When a drone's folding arm is straight, a ring turned by hand must lock its hinge. From the mating plane outward, the hinge's two halves form a split cone, 50.2 mm across at 6 mm and 48.4 mm at 28 mm. Over its last 5 mm the fixed half ramps down further, to 45 mm across, to lead the ring on. Then comes a male M48 x 3 thread from 33.5 to 62 mm, on a sleeve that ends at 64 mm, and behind it a 40 mm tube on which the ring may slide back. The rotor puts 49 N m of bending on the joint. The ring has to catch an arm that stands slightly ajar, allow for wear of the cones, and turn in wet gloves. It must clear the split cone completely to free the hinge. We need 8,000 a year for outdoor use.

Taper and thread work together here: screwing the ring inward drives its conical bore over both half cones and closes them without play.

The collar is 65 mm long and 54 mm across. Screwed home, its mouth stands at 9 mm, 3 mm short of the cone's thick end, so it can go further as the cones wear. All 28.5 mm of thread are then engaged. Backing it off by 21 mm, seven turns, leaves 2 mm between mouth and cone, and 7.5 mm of thread still hold the collar. A ramp in the mouth, 2 mm long and 0.8 mm deep, gathers an arm that is ajar.

Thirty flutes, 0.7 mm deep, give gloves a grip. They come with the hollow 6061-T6 profile from which the collar is sawn, so only bore, thread and plain end are turned. The rear bore of 41 mm runs on the tube. Holding strength is to be tested.

CAD program (FreeCAD, mm):

```python
"""Lock collar. z = 0 is its mouth, 9 mm outward of the hinge's mating plane when screwed home; z points outward."""

import FreeCAD as App
import Part
from FreeCAD import Vector

MOUTH_LEAD = (2, 0.8)
FLANGE_L = 6
NOSE_L = 28
CONE_D = (50.2, 48.4)
LOCK_D = 48
RELIEF_END = 33.5
ARM_SLEEVE_END = 64
TAKE_UP = 3  # how much further the collar can be screwed on as the cones wear
COLLAR_D, COLLAR_X, COLLAR_L, COLLAR_BAND, FLUTES, FLUTE_DEPTH = 54, FLANGE_L + TAKE_UP, 65, 48, 30, 0.7
COLLAR_FLUTED = 50
COLLAR_BORE_END = ARM_SLEEVE_END + TAKE_UP - COLLAR_X


def turned(profile):
    """A closed profile of (radius, length) about Z."""
    points = [Vector(r, 0, z) for r, z in profile]
    face = Part.Face(Part.makePolygon(points + points[:1]))
    return face.revolve(Vector(0, 0, 0), Vector(0, 0, 1), 360)


TAPER = (CONE_D[0] - CONE_D[1]) / 2 / (NOSE_L - FLANGE_L)
COLLAR_OUT = [(COLLAR_D / 2, COLLAR_FLUTED), (COLLAR_BAND / 2 + 1.5, COLLAR_BORE_END + 2), (COLLAR_BAND / 2, COLLAR_BORE_END + 3), (COLLAR_BAND / 2, COLLAR_L - 1), (COLLAR_BAND / 2 - 1, COLLAR_L)]
COLLAR_MOUTH = CONE_D[0] / 2 - TAPER * (COLLAR_X + MOUTH_LEAD[0] - FLANGE_L)
COLLAR_IN = [(COLLAR_MOUTH + MOUTH_LEAD[1], 0), (COLLAR_MOUTH, MOUTH_LEAD[0]), (CONE_D[1] / 2, NOSE_L - COLLAR_X), (CONE_D[1] / 2, RELIEF_END - COLLAR_X),
             (LOCK_D / 2, RELIEF_END - COLLAR_X), (LOCK_D / 2, COLLAR_BORE_END), (20.5, COLLAR_BORE_END), (20.5, COLLAR_L)]


def make_lock_collar():
    body = turned([(COLLAR_D / 2, 0)] + COLLAR_OUT + COLLAR_IN[::-1])
    flute = Part.makeCylinder(1.8, COLLAR_L, Vector(COLLAR_D / 2 + 1.8 - FLUTE_DEPTH, 0, 0))
    flutes = [flute.rotated(Vector(0, 0, 0), Vector(0, 0, 1), i * 360 / FLUTES) for i in range(FLUTES)]
    return body.cut(flutes).removeSplitter()


result = make_lock_collar()
Part.show(result)
```
